This plate is the backbone of one track unit: it carries the wheels and joins them to the chassis. One pattern must serve both sides, 40 a year.

From the sprocket's axis, forward and up, in mm:
- Wheel motor at (0, 0): 80 pilot, four M10 at 51.5 radius, on the diagonals.
- Idler axle, 20 diameter, at (604, 0), sliding 15 forward and 36 back.
- Roller axles, M10 bolts: (200, -66), (310, -66), (420, -66), (310, 66).
- Spring anchor, M8 bolts: (168, ±11).
- Beam feet, 8 thick, four M8 each on a 72 square: centres (108, -5) and (490, -32). Screws enter from the foot's side.
- Rear foot only: two 10 mm dowels, 36 above and below its centre.

The belt's inner face runs at 104 radius round both wheels. Stay inside it at every idler position.

Loads: 430 N·m from the motor, 850 N·m through the rear foot. Gritty sewage.

Everything here is a hole pattern in one plane, so a flat 304 plate, laser-cut, does the job, and turned over it fits the other side.

The rear foot's moment sets the thickness. On dowels 72 mm apart, 850 N·m makes 11.8 kN each. In 8 mm plate, less the dowel's 1 mm chamfer, that presses with about 170 MPa, below 304's 210. The screws are spared that load. The dowel holes are reamed through plate and foot together, and the plate's are then opened slightly, so it comes off while the dowels stay in the foot.

The outline is a slot shape of 84 mm radius, 20 mm inside the belt. Its front end stops short, so with the idler fully back the belt still clears it by 6 mm. The idler's slot is 20.5 mm wide. The M8 holes for the feet are tapped in the plate, so no nuts sit inside the track. There is also a 170 x 60 mm window in the middle.

The part in FreeCAD (millimetres):

```python
"""Inner plate.

x runs to the tail and y up from the floor: the sprocket's axis lies at (305, 127), and forward is -x.
"""

import math
import FreeCAD as App
import Part
from FreeCAD import Vector

CLEAR = {3: 3.4, 4: 4.5, 5: 5.5, 6: 6.6, 8: 9, 10: 11, 12: 13.5}
PRESS = 0.02  # the dowel holes are this much over the dowel here, and as much under it in the foot (N7)
SIDES = (-1, 1)
BELT_PITCH = 52.5
BELT_LINKS = 36
BELT_T = 11
TREAD_H = 12
TEETH, WHEEL_R = 13, 104
AXLE_Z = WHEEL_R + BELT_T + TREAD_H
WHEELBASE = (BELT_LINKS - TEETH) * BELT_PITCH / 2
SPROCKET_Y = 305
IDLER_Y = SPROCKET_Y - WHEELBASE
INNER_T = 8
INNER_R, INNER_NOSE_Y = 84, IDLER_Y + 22  # the frame stays 20 mm inside the belt, and clear of it wherever the idler stands
FRAME_WINDOW = (-30, 170, 60)
TRACK_PILOT = 80
TRACK_BOLT_R = 51.5
ROLLER_R = 38
ROLLERS = [(y, AXLE_Z - WHEEL_R + ROLLER_R) for y in (-115, -5, 105)] + [(-5, AXLE_Z + WHEEL_R - ROLLER_R)]
TAKE_UP, SLOT_W = (-15, 36), 20.5  # the idler's slots: forward as the belt wears, back to fit it
FORK_SCREW = 11
ANCHOR_Y = 137
BEAMS = [(-185, 95), (197, 122)]  # front and rear
FOOT_BOLT = 36
DOWEL = (10, 16)
FOOT_BOLTS = [(a * FOOT_BOLT, b * FOOT_BOLT) for a in SIDES for b in SIDES]
FOOT_DOWELS = [(0, s * FOOT_BOLT) for s in SIDES]  # in the rear feet they carry the lift's moment; reamed through foot and inner plate, bolted together


def polar(r, angle, centre=(0, 0)):
    return centre[0] + r * math.cos(math.radians(angle)), centre[1] + r * math.sin(math.radians(angle))


def bolt_circle(r, count, start=0, centre=(0, 0)):
    return [polar(r, start + 360 * k / count, centre) for k in range(count)]


def holes(points, d):
    """Cylinders that cut round holes through the plate."""
    return [Part.makeCylinder(d / 2, INNER_T, Vector(x, y, 0)) for x, y in points]


def slot(x, y, length, width):
    """A round-ended bar along x, as thick as the plate; length is overall."""
    r = width / 2
    a, b = x - length / 2 + r, x + length / 2 - r
    edges = [
        Part.LineSegment(Vector(a, y - r, 0), Vector(b, y - r, 0)).toShape(),
        Part.Arc(Vector(b, y - r, 0), Vector(b + r, y, 0), Vector(b, y + r, 0)).toShape(),
        Part.LineSegment(Vector(b, y + r, 0), Vector(a, y + r, 0)).toShape(),
        Part.Arc(Vector(a, y + r, 0), Vector(a - r, y, 0), Vector(a, y - r, 0)).toShape(),
    ]
    return Part.Face(Part.Wire(edges)).extrude(Vector(0, 0, INNER_T))


MOTOR_BOLTS = bolt_circle(TRACK_BOLT_R, 4, 45)
ANCHOR_BOLTS = [(ANCHOR_Y, AXLE_Z + s * FORK_SCREW) for s in SIDES]
CHASSIS_BOLTS = [(y + a, z + b) for y, z in BEAMS for a, b in FOOT_BOLTS]
CHASSIS_DOWELS = [(BEAMS[1][0] + a, BEAMS[1][1] + b) for a, b in FOOT_DOWELS]


def frame_openings(window):
    """Holes for the roller axles and the spring anchor, the idler's slot and a window."""
    cuts = holes(ROLLERS, CLEAR[10])
    cuts += holes(ANCHOR_BOLTS, CLEAR[8])
    cuts.append(slot(IDLER_Y + sum(TAKE_UP) / 2, AXLE_Z, TAKE_UP[1] - TAKE_UP[0] + SLOT_W, SLOT_W))
    cuts.append(slot(window[0], AXLE_Z, *window[1:]))
    return cuts


plate = slot((SPROCKET_Y + INNER_NOSE_Y) / 2, AXLE_Z, SPROCKET_Y - INNER_NOSE_Y + 2 * INNER_R, 2 * INNER_R)
cuts = frame_openings(FRAME_WINDOW)
cuts += holes([(SPROCKET_Y, AXLE_Z)], TRACK_PILOT + 0.3)
cuts += holes([(SPROCKET_Y + a, AXLE_Z + b) for a, b in MOTOR_BOLTS], CLEAR[10])
cuts += holes(CHASSIS_BOLTS, 8)
cuts += holes(CHASSIS_DOWELS, DOWEL[0] + PRESS)

result = plate.cut(cuts)
Part.show(result)
```
